- Signals a failed surge plug in a window on top, and to a light beam through its side.
- Datum: X from the product's middle, Y from the rail's underside, Z from the back face.
- Either of two sliders pushes it 4 mm towards minus X. They touch it at X -13.2, Y 74.75 and 85.25, Z 2.8 to 4.6.
- A spring, 1.6 mm in diameter, holds it back: axis at Y 80, Z 4.05, from a seat at X -20.2, 15.5 long at rest. The gap between the sliders' channels there is 4.8 wide.
- Window: X -22.6 to -19.6, seen from above, down to Y 95.
- Light hole: 3 mm, at X -20.1, Y 62.2.
- Guide rails at Y 59.9, from X -23.2 to -13.2, and at Y 96, from X -25 to -18.3.
- A board fills Z 1.7 to 2.7 below Y 94.5; walls at Z 0.8 and 5.4.
- V-0, 100,000 a year.

One stem, 1.2 mm thick and 35.9 mm long, in two halves that the spring's guide ties together, carries everything: both sliders push it, and it has a signal at each end. It is moulded in red glass-filled PBT V-0, stiff enough for so slim a bar.

The vane at the top waits 0.4 mm beside the window and covers its full 3 mm after the 4 mm stroke. There it reaches past the board's edge down to Z 1.0, so the window fills with red. The shutter at the bottom starts 0.1 mm beside the light hole and ends 0.9 mm beyond it.

A single slider pushes 5.25 mm off the spring's line and would skew the flag. The shutter's foot, 5.3 mm long, and the vane's top run along the two rails with 0.1 mm of play, and the spring's guide runs between the channels with 0.15 mm to each. When the upper slider pushes, the shutter's tip meets the lower rail, and the guide's far end meets the upper channel 14.8 mm further along X. The flag can thus tilt by 0.25 / 14.8, or 1°, and the shutter trails by 0.4 mm, less than the 0.9 mm by which it passes the light hole. When the lower one pushes, the vane's tip and the guide's far end hold the flag as closely, and the vane trails by 0.3 mm of the 0.6 mm by which it passes the window.

The spring lies in a 2 mm wide slot that cuts the stem in two. A guide, 4.5 mm wide, carries that slot on between the channels to the spring's far end, where a 1 mm thick wall closes it and joins the halves.

CAD program (build123d, mm):

```python
"""Flag. A stem that both sliders push, a guide round its spring, a vane for the window and a shutter for the light path"""

from build123d import *

WIDTH = 6.2
SKIN = 0.8
DRAFT = 0.5
INNER = WIDTH - SKIN
LIGHT = (-20.1, 62.2)
LIGHT_HOLE = 3
WINDOW = (-22.6, -19.6, 95, 99)
BOARD_Z = 1.7
BOARD_T = 1
DECK = BOARD_Z + BOARD_T
FLAG_Y = 80
NOSE_X = -13.2
STEM_W = 1.2
RUN_LOW = DECK + 0.1
RUN_HIGH = INNER - 0.15
FLAG_SEAT, FLAG_FOOT, FLAG_TOP, SPRING_PLAY = -20.2, 60, 95.9, 0.2
FLAG_D = 1.6
FLAG_FITTED = 15.5


def rect(x0, x1, y0, y1, r=0, at=((0, 0),)):
    """A rectangle with corner radius r, at each of the places."""
    with BuildSketch() as face:
        with Locations(*at), Locations(((x0 + x1) / 2, (y0 + y1) / 2)):
            RectangleRounded(x1 - x0, y1 - y0, r) if r else Rectangle(x1 - x0, y1 - y0)
    return face.sketch


def prism(sketch, start, end, mode=Mode.ADD, drafted=False):
    """Extrudes a sketch from one Z to another; if drafted, it narrows on the way."""
    solids = extrude(Pos(0, 0, start) * sketch, end - start, dir=(0, 0, 1), mode=Mode.PRIVATE).solids()
    if drafted:
        neutral = Plane((0, 0, start), z_dir=(0, 0, end - start))
        solids = [s.draft(s.faces().filter_by(Plane.XY, reverse=True), neutral, DRAFT) for s in solids]
    add(solids, mode=mode)


seat, nest = FLAG_SEAT + FLAG_FITTED, FLAG_D / 2 + SPRING_PLAY
with BuildPart() as flag:
    prism(rect(NOSE_X - STEM_W, NOSE_X, FLAG_FOOT, FLAG_TOP) + rect(NOSE_X, seat + 1, FLAG_Y - 2.25, FLAG_Y + 2.25) - rect(-20, seat, FLAG_Y - nest, FLAG_Y + nest), RUN_LOW, RUN_HIGH)
    prism(rect(LIGHT[0] + LIGHT_HOLE / 2 + 0.1, NOSE_X, FLAG_FOOT, 2 * LIGHT[1] - FLAG_FOOT), RUN_HIGH - 1, RUN_HIGH)
    prism(rect(WINDOW[1] + 0.4, NOSE_X - STEM_W + 0.1, FLAG_TOP - 1, FLAG_TOP), RUN_HIGH, SKIN + 0.2, drafted=True)

result = flag.part
```
